A wire spool hangs beside a welding robot's turret, further back than the turret's machined pad reaches. This part bridges the distance and carries the spool's upright. 400 a year, indoors, with spatter.

The origin is the pad's first upper thread; x runs back, z up.

- Pad: flat, from x -17 to 71 and z -30 to 10. M8 threads at (0, 0), (54, 0) and (27, -22) go right through the turret's wall, which is 10 thick at the first and the last and 15 at the second. Cables run close behind it, so the screws must end about flush with its inside.
- Upright: a 6 mm plate flat against this part's outer face, with its lower edge at z -12. It has 9 mm holes at (0, 0), (54, 0), (137, -1) and (182, -1). The first two share the turret's screws.
- Load: spool and bracket, 20 kg, centred at (168, 162) and 70 mm out from the pad. The turret starts and stops sharply, so allow double.

The part is a straight bridge between two flat faces, so a length of flat bar does it: 214 x 40 x 10 mm in S355, sawn, drilled and tapped.

It stands on edge against the weight. At the pad's edge the doubled load bends it with 2 x 20 x 9.81 x 0.097 = 38 N m. The section modulus is 10 x 40²/6 = 2,670 mm³, which gives 14 MPa. The spool's overhang also twists it with 27 N m, about 24 MPa in shear.

The turret turns about an upright axis, so its starts and stops push the load sideways. Twice the weight that way, 392 N, bends the bar across its 10 mm with 392 x 0.097 = 38 N m. The modulus is only 40 x 10²/6 = 667 mm³, which gives 57 MPa. The load's centre is 172 mm above the bar's middle, so it also twists the bar with 67 N m, about 60 MPa in shear. All of these together stay under half of the 355 MPa at which S355 yields, even without the upright's help.

Three 9 mm holes match the pad. The lower one lies below the upright's edge, so its screw holds the bar by itself while the bracket is off. The two rear holes are tapped M8 through the full 10 mm, which gives 1.25 diameters of thread and needs no nuts behind.

CAD program (build123d, mm):

```python
"""Spool rail. It lies flat: x runs back, y is the brief's z, and z points out from the pad, whose face is z = 0. The pad's first upper thread is at (-12, 214)."""

import math
from collections import namedtuple
from build123d import *

CENTRE = ((0, 0),)
PITCH = {3: 0.5, 4: 0.7, 5: 0.8, 6: 1.0, 8: 1.25, 10: 1.5, 12: 1.75, 16: 2.0, 24: 3.0}
CLEAR = {3: 3.4, 4: 4.5, 5: 5.5, 6: 6.6, 8: 9, 10: 11, 16: 18}
TAP_DRILL = {3: 2.5, 4: 3.3, 5: 4.2, 6: 5.0, 8: 6.8, 10: 8.5, 12: 10.2}
DRILL_POINT, RUN_OUT = 140, 3  # degrees; pitches that a blind hole is drilled past its thread
STOCK = 2.5  # on cast faces that are machined
Bore = namedtuple("Bore", "axis d mouth floor at lead pointed", defaults=(CENTRE, 0, 0))  # a round seat, spot face or hole; pointed: the angle of the drill's point in which it ends
Tap = namedtuple("Tap", "axis d mouth floor at blind", defaults=(CENTRE, True))  # a thread from mouth to floor
Flat = namedtuple("Flat", "axis box mouth floor r", defaults=(0,))  # a milled face or window: u0, v0, u1, v1


def point(axis, u, v, h):
    return Vector(*{"x": (h, u, v), "y": (u, h, v), "z": (u, v, h)}[axis])


def polar(r, degrees, centre=(0, 0)):
    return centre[0] + r * math.cos(math.radians(degrees)), centre[1] + r * math.sin(math.radians(degrees))


def ring(pcd, count, start=0, centre=(0, 0)):
    return tuple(polar(pcd / 2, start + 360 * k / count, centre) for k in range(count))


def swung(corners, degrees):
    """Corners (u, v, r) turned about the origin."""
    return [(*polar(math.hypot(u, v), math.degrees(math.atan2(v, u)) + degrees), r) for u, v, r in corners]


def grid(us, vs):
    return tuple((u, v) for u in us for v in vs)


def rounded(corners):
    """The circles (u, v, r) in the corners (u, v, r) of a polygon, counter-clockwise; r is negative in a hollow corner."""
    corners = [(*c, 0)[:3] for c in corners]
    if sum(a[0] * b[1] - a[1] * b[0] for a, b in zip(corners, corners[1:] + corners[:1])) < 0:
        corners.reverse()
    circles = []
    for before, (u, v, r), after in zip(corners[-1:] + corners[:-1], corners, corners[1:] + corners[:1]):
        a, b = (Vector(p[0] - u, p[1] - v).normalized() for p in (before, after))
        shift = (a + b) * (r / abs(a.cross(b).Z)) if r else Vector()
        circles.append((u + shift.X, v + shift.Y, math.copysign(r, b.cross(a).Z)))
    return circles


def oblong(u0, v0, u1, v1, r=0):
    return rounded([(u0, v0, r), (u1, v0, r), (u1, v1, r), (u0, v1, r)])


def contour(circles, place, inset=0):
    """The closed line that runs round the circles like a belt."""
    circles = [(u, v, r - inset) for u, v, r in circles]
    runs = []
    for a, b in zip(circles, circles[1:] + circles[:1]):
        normal = math.degrees(math.atan2(b[1] - a[1], b[0] - a[0]) - math.acos((a[2] - b[2]) / math.dist(a[:2], b[:2])))
        runs.append((normal, polar(a[2], normal, a), polar(b[2], normal, b)))
    edges = []
    for circle, (came, _, start), (goes, end, onward) in zip(circles, runs[-1:] + runs[:-1], runs):
        if math.dist(start, end) > 1e-6:
            sweep = (goes - came) % 360 - 360 * (circle[2] < 0)
            edges.append(Edge.make_three_point_arc(place(*start), place(*polar(circle[2], came + sweep / 2, circle)), place(*end)))
        if math.dist(end, onward) > 1e-6:
            edges.append(Edge.make_line(place(*end), place(*onward)))
    return Wire(edges)


def sketch(circles, axis="z", h=0, inset=0):
    return Face(contour(circles, lambda u, v: point(axis, u, v, h), inset))


def prism(circles, h0, h1, axis="z", mode=Mode.ADD, inset=0):
    extrude(sketch(circles, axis, h0, inset), h1 - h0, point(axis, 0, 0, 1), mode=mode)


def turned(profile, axis="z", at=(0, 0)):
    """A profile of corners (radius, height, rounding) revolved about the axis."""
    half = Face(contour(rounded(profile), lambda r, h: point(axis, at[0] + r, at[1], h)))
    return Solid.revolve(half, 360, Axis(point(axis, *at, 0), point(axis, 0, 0, 1)))


def cutters(f):
    """The room that a bore, thread or flat takes out of a piece."""
    if isinstance(f, Flat):
        return [Solid.extrude(sketch(oblong(*f.box, f.r), f.axis, f.mouth), point(f.axis, 0, 0, f.floor - f.mouth))]
    r, way = f.d / 2, math.copysign(1, f.floor - f.mouth)
    profile = [(0, f.mouth), (r, f.mouth), (r, f.floor), (0, f.floor)]
    if isinstance(f, Tap) and f.blind:
        core, end = TAP_DRILL[f.d] / 2, f.floor + way * RUN_OUT * PITCH[f.d]
        profile[3:] = [(core, f.floor), (core, end), (0, end + way * core / math.tan(math.radians(DRILL_POINT / 2)))]
    if isinstance(f, Bore) and f.pointed:
        profile[3] = (0, f.floor + way * r / math.tan(math.radians(f.pointed / 2)))
    if isinstance(f, Bore) and f.lead:
        profile[1:2] = [(r + f.lead, f.mouth), (r, f.mouth + way * f.lead)]
    return [turned(profile, f.axis, place) for place in f.at]


def mark(axis, at, skin, out=1):
    """A zero mark: a dimple that faces its mate across the joint when the axis stands at zero."""
    return Bore(axis, 3, skin + 2 * out, skin - 1.5 * out, (at,), pointed=DRILL_POINT)


def cut(*features, frame=Location()):
    """Machines bores, threads and flats into the piece that is being built."""
    for f in features:
        add([frame * tool for tool in cutters(f)], mode=Mode.SUBTRACT)


SHOULDER = (-170, 337)  # J2 on the turret: x, z
Servo = namedtuple("Servo", "frame pilot pcd screw plate stator brake length cap shaft shaft_length key rotor")
SERVO_130 = Servo(130, 110, 145, 8, 13, 120, 153, 194, 79, 22, 52, 6, 70)  # 130 frame: pilot 110, bolt circle 145
Cycloidal = namedtuple("Cycloidal", "od pilot back flange front output face case_pcd case_screw out_pcd out_screw gear reach cord servo")
RV_80 = Cycloidal(189, 160, 22, 22, 46, 140, 52, 174, 8, 112, 10, 38, 44, 2, SERVO_130)
CASE_SCREWS = 16
BASE_BORE = 165
NECK_R = 174
J1_MOTOR_Z = 250
J1_CASE_Z = J1_MOTOR_Z - RV_80.reach
POCKET_PLAY = 0.05
DIVIDERS = (109.5, 136.5)
CLAMP_R = DIVIDERS[1]
SKIRT_Z, DECK_Z, TURRET_WALL, DRUM_R, DRUM_Y = 163, 243, 8, 102, (-55, 54)
J2_MOTOR_Y = -12
J2_MOTOR_TURN = 6
RECESS_R = 90
SCOOP_Y = 60
J2_CASE_Y = J2_MOTOR_Y + RV_80.reach
J1_BOSS_R, MOTOR_WALL, GREASE_PCD = 102, 15, 146
CROWN_Z, STOP_SEAT_Z, EYE_AT, EYE_SHANK, RAIL_FACE = 450, 440, (-176, 0), 20.5, -175
J2_STOP = (-212, -16, -192, 76, 20)  # x0, y0, x1, y1, thickness; the backstop behind the buffers, in a groove in the crown whose walls take the blow either way
DECK_HOLE, HARNESS_HOLE, LEAD_HOLE, BUSH_D, BUSH_SEAT = (98, -82), (-40, 200), (20, 200), 44, 52
FINGER = (176.5, 141, 198.5, 205)
FINGER_HALF = 9
FINGER_SCREW_Z = 195
FINGER_BOSS = (160, 181, 202, 215, 40)  # x0, z0, x1, z1, half width
TRACK_START = 177
TRACK_TOP = 202.5
TRACK_BOSS = 18
HOLDER_T = 15
CLIP_TURN = 50
TRACK_SCREWS = tuple(polar(CLAMP_R, turn) for turn in (15, 75))
TRACK_TURNS, HOLDER_Y = (TRACK_START, TRACK_START + 90), -0.2
HANGERS = tuple(p[:2] for turn, places in (*((turn, TRACK_SCREWS) for turn in TRACK_TURNS), (TRACK_START, [(CLAMP_R, HOLDER_Y - HOLDER_T / 2)]), (CLIP_TURN, [(CLAMP_R, 0)]))
                for p in swung([(*p, 0) for p in places], turn))
TURRET_CUTS = {
    "J1 case face": Bore("z", 2 * J1_BOSS_R + 10, J1_CASE_Z - STOCK - 1, J1_CASE_Z),
    "J1 case pilot": Bore("z", RV_80.pilot, J1_CASE_Z, J1_CASE_Z + RV_80.back + 2, lead=0.8),
    "J1 case screws": Tap("z", 8, J1_CASE_Z, J1_CASE_Z + 16, ring(RV_80.case_pcd, CASE_SCREWS)),
    "J1 motor face": Flat("z", (-66, -100, 100, 100), J1_MOTOR_Z + 24, J1_MOTOR_Z),
    "J1 motor pilot": Bore("z", SERVO_130.pilot, J1_MOTOR_Z - MOTOR_WALL, J1_MOTOR_Z),
    "J1 motor screws": Tap("z", 8, J1_MOTOR_Z - MOTOR_WALL, J1_MOTOR_Z, ring(SERVO_130.pcd, 4, 45), False),
    "J1 grease": Tap("z", 6, J1_MOTOR_Z - MOTOR_WALL, J1_MOTOR_Z, ring(GREASE_PCD, 1, 90), False),
    "hanger faces": Bore("z", TRACK_BOSS + 8, TRACK_TOP - STOCK, TRACK_TOP, HANGERS),
    "hanger screws": Tap("z", 5, TRACK_TOP, TRACK_TOP + 13, HANGERS),
    "finger slot": Flat("x", (-FINGER_HALF - POCKET_PLAY, FINGER_BOSS[1] - 8, FINGER_HALF + POCKET_PLAY, FINGER[3] + 6.5), FINGER_BOSS[2] + 1, FINGER[0], 6.5),
    "finger screw": Tap("x", 6, FINGER[0], NECK_R - TURRET_WALL - 1, ((0, FINGER_SCREW_Z),), False),
    "deck seat": Bore("z", BUSH_SEAT, DECK_Z + 4, DECK_Z - 2, (DECK_HOLE,)),
    "deck hole": Bore("z", BUSH_D, DECK_Z - 2, DECK_Z - 16, (DECK_HOLE,)),
    "crown": Flat("z", (-230, -24, -156, 58), CROWN_Z + 6, CROWN_Z),
    "stop groove": Flat("z", (J2_STOP[0] - POCKET_PLAY, -32, J2_STOP[2] + POCKET_PLAY, 66), CROWN_Z, STOP_SEAT_Z, 8.5),
    "eye": Tap("z", 12, CROWN_Z, CROWN_Z - EYE_SHANK - 3, (EYE_AT,)),
    "stop screws": Tap("z", 8, STOP_SEAT_Z, STOP_SEAT_Z - 12.5, grid(((J2_STOP[0] + J2_STOP[2]) / 2,), (-6, 20))),
    "drum face": Bore("y", 2 * DRUM_R + 10, SCOOP_Y + 1, DRUM_Y[1], (SHOULDER,)),
    "J2 shroud": Bore("y", RV_80.od + 2, DRUM_Y[1], J2_CASE_Y, (SHOULDER,), 0.8),
    "J2 case pilot": Bore("y", RV_80.pilot, J2_CASE_Y, J2_CASE_Y - RV_80.back - 2, (SHOULDER,), 0.8),
    "J2 motor pilot": Bore("y", SERVO_130.pilot, J2_MOTOR_Y + MOTOR_WALL, J2_MOTOR_Y - STOCK, (SHOULDER,)),
    "J2 case screws": Tap("y", 8, J2_CASE_Y, J2_CASE_Y - 16, ring(RV_80.case_pcd, CASE_SCREWS, 0, SHOULDER)),
    "harness seat": Bore("y", BUSH_SEAT, NECK_R + STOCK + 1, NECK_R, (HARNESS_HOLE, LEAD_HOLE)),
    "harness hole": Bore("y", BUSH_D, NECK_R, BASE_BORE - 14, (HARNESS_HOLE, LEAD_HOLE)),
    "J2 motor face": Bore("y", 2 * RECESS_R - 6, J2_MOTOR_Y - STOCK - 1, J2_MOTOR_Y, (SHOULDER,)),
    "J2 motor screws": Tap("y", 8, J2_MOTOR_Y, J2_MOTOR_Y + MOTOR_WALL, ring(SERVO_130.pcd, 4, 45 + J2_MOTOR_TURN, SHOULDER), False),
    "J2 grease": Tap("y", 6, J2_MOTOR_Y, J2_MOTOR_Y + MOTOR_WALL, ring(GREASE_PCD, 1, 90 + J2_MOTOR_TURN, SHOULDER), False),
    "rail face": Flat("y", (-36, 178, 66, 230), RAIL_FACE - STOCK - 1, RAIL_FACE),
    "rail screws": Tap("y", 8, RAIL_FACE, RAIL_FACE + 19, ((-12, 214), (42, 214), (15, 192)), False),
    "J1 zero mark": mark("y", (0, SKIRT_Z + 5), NECK_R),
    "J2 zero mark": mark("x", (DRUM_Y[1] - 5, SHOULDER[1]), SHOULDER[0] - DRUM_R + 1, -1),
}
RAIL_X = (-28, 186)
RAIL_Z = (184, 224)
RAIL_T = 10
UPRIGHT_SCREWS = ((125, 213), (170, 213))
RAIL_CUTS = (Bore("z", CLEAR[8], RAIL_T, 0, TURRET_CUTS["rail screws"].at), Tap("z", 8, RAIL_T, 0, UPRIGHT_SCREWS, False))

with BuildPart() as part:
    prism(oblong(RAIL_X[0], RAIL_Z[0], RAIL_X[1], RAIL_Z[1]), 0, RAIL_T)
    cut(*RAIL_CUTS)

result = part.part
```
